As a pool cleaner wanders, its hose must turn freely or it winds up. This tubular piece joins the hose to the cleaner and turns in two plain bushes.

Datum: the lower bush's flat seat, distances upward along the axis.

- Lower bush: bore 40.6 mm, from 0 to 8 mm; opening in the seat 32.4 mm.
- Upper bush: bore 40.6 mm, chamfered to 41.2 mm at its lower end, from 84.2 to 91 mm. A screwed cap above it has a 41.2 mm hole and ends at 93.5 mm.
- The cap's bore round the piece is 45 mm across below the upper bush. With cap and bush off, the piece draws out upward.
- Hose: a 38 mm push-on cuff, with 25 mm of seat starting at 131.5 mm.
- Pull 100 N outward, as the cleaner is hauled off the floor by its hose. Suction of 35 kPa, peaks 60 kPa, draws the piece onto its seat, which must seal.
- Clear bore at least 30 mm; blockages should be visible.
- Sun and chlorine; 40,000 a year.

Suction already presses this piece onto its seat, so a flat end face can do the sealing. One core pin forms the bore and that whole face, and no parting line crosses it. The bore tapers for the pin, from 34 mm at the seat to 30.7 mm at the hose end, still above 30 mm.

Two 40 mm journals run in the bushes with 0.6 mm of play, so grit doesn't jam them. Between them the shank is 38.6 mm. A flange 43.2 mm across sits 1.2 mm below the upper bush. It takes the hose's pull on about 133 mm², or 0.75 MPa, and stays clear of the cap's 45 mm bore. Over the 34 mm bore, suction presses the piece down with only about 32 N at 35 kPa and 54 N at 60 kPa. A pull of 100 N therefore lifts it 1.2 mm off its seat, which leaks until the pull eases. A cleaner being hauled up doesn't clean, so the leak costs nothing then. At work the seat stays shut only if the hose tugs with less than 32 N, which must be tested in a pool.

The hose seat tapers from 38 to 37.2 mm. A ring 0.4 mm high grips the stretched cuff; whether it holds 100 N must be tested. A waist and a bead lie between the cap and the cuff.

Injection-moulded copolyester lets the owner see a blockage. It must be a UV-stabilised grade, as the plain one yellows and turns brittle in the sun.

CAD program (CadQuery, mm):

```python
"""Swivel, upright along z. The lower bush's seat, from which the brief measures, is at z = 299.5."""

import math
import cadquery as cq

WALL = 2.5
CORE_DRAFT = 0.6
FACE_CONE = 3  # ring faces that lie along a mould's pull
TUBE_END = 298
SWIVEL_FLANGE_AT, SWIVEL_FLANGE_R, SWIVEL_BORE_R = 380, 21.6, 17
BUSH_L = 8
SEAT_T = 1.5
JOURNAL_R, SHANK_R, WAIST_R, WAIST_AT, BEAD_R, BEAD_AT = 20, 19.3, 18.4, 396, 20, 408
HOSE_D, SPIGOT_END, SPIGOT_TIP_R = 38, 456, 18.6  # cuff seat for 1 1/2 inch pool hose
GRIP_AT, GRIP_RISE, GRIP_RAMP = 439, 0.4, 4  # ring under the cuff
CUFF = [(431, 20.5), (445, 22.6), (456, 23.5), (459, 20)]
SWIVEL_FROM = TUBE_END + SEAT_T


def tan(angle):
    return math.tan(math.radians(angle))


def round_piece(points):
    """A round piece about z, from points (along, radius)."""
    profile = [(radius, along) for along, radius in points]
    return cq.Workplane("XZ").polyline(profile).close().revolve(360, (0, 0, 0), (0, 1, 0))


def swivel_bore():
    """The room in the swivel, which one core forms from below."""
    return [(SPIGOT_END, SWIVEL_BORE_R - (SPIGOT_END - SWIVEL_FROM) * tan(CORE_DRAFT)), (SWIVEL_FROM, SWIVEL_BORE_R)]


def cuff_seat():
    """The spigot's taper, with the ring that the hose's cuff is stretched over."""
    def radius(along):
        return HOSE_D / 2 - (HOSE_D / 2 - SPIGOT_TIP_R) * (along - CUFF[0][0]) / (SPIGOT_END - 1 - CUFF[0][0])

    steps = ((CUFF[0][0], 0), (GRIP_AT - GRIP_RISE, 0), (GRIP_AT, GRIP_RISE), (GRIP_AT + GRIP_RAMP, 0), (SPIGOT_END - 1, 0))
    return [(along, radius(along) + rise) for along, rise in steps]


top, journal, cone = SWIVEL_FLANGE_AT + WALL, SWIVEL_FROM + BUSH_L + 2, (SWIVEL_FLANGE_R - SHANK_R) * tan(FACE_CONE)

result = round_piece([
    (SWIVEL_FROM, JOURNAL_R - 0.5), (SWIVEL_FROM + 0.8, JOURNAL_R), (journal, JOURNAL_R), (journal + 2, SHANK_R), (SWIVEL_FLANGE_AT, SHANK_R),
    (SWIVEL_FLANGE_AT + cone, SWIVEL_FLANGE_R), (top, SWIVEL_FLANGE_R), (top, JOURNAL_R), (WAIST_AT, JOURNAL_R), (WAIST_AT + 2.5, WAIST_R),
    (BEAD_AT - 2, WAIST_R), (BEAD_AT - 0.6, BEAD_R), (BEAD_AT + 0.6, BEAD_R), (BEAD_AT + 1.6, HOSE_D / 2), *cuff_seat(),
    (SPIGOT_END, SPIGOT_TIP_R - 0.8), *swivel_bore()])
```
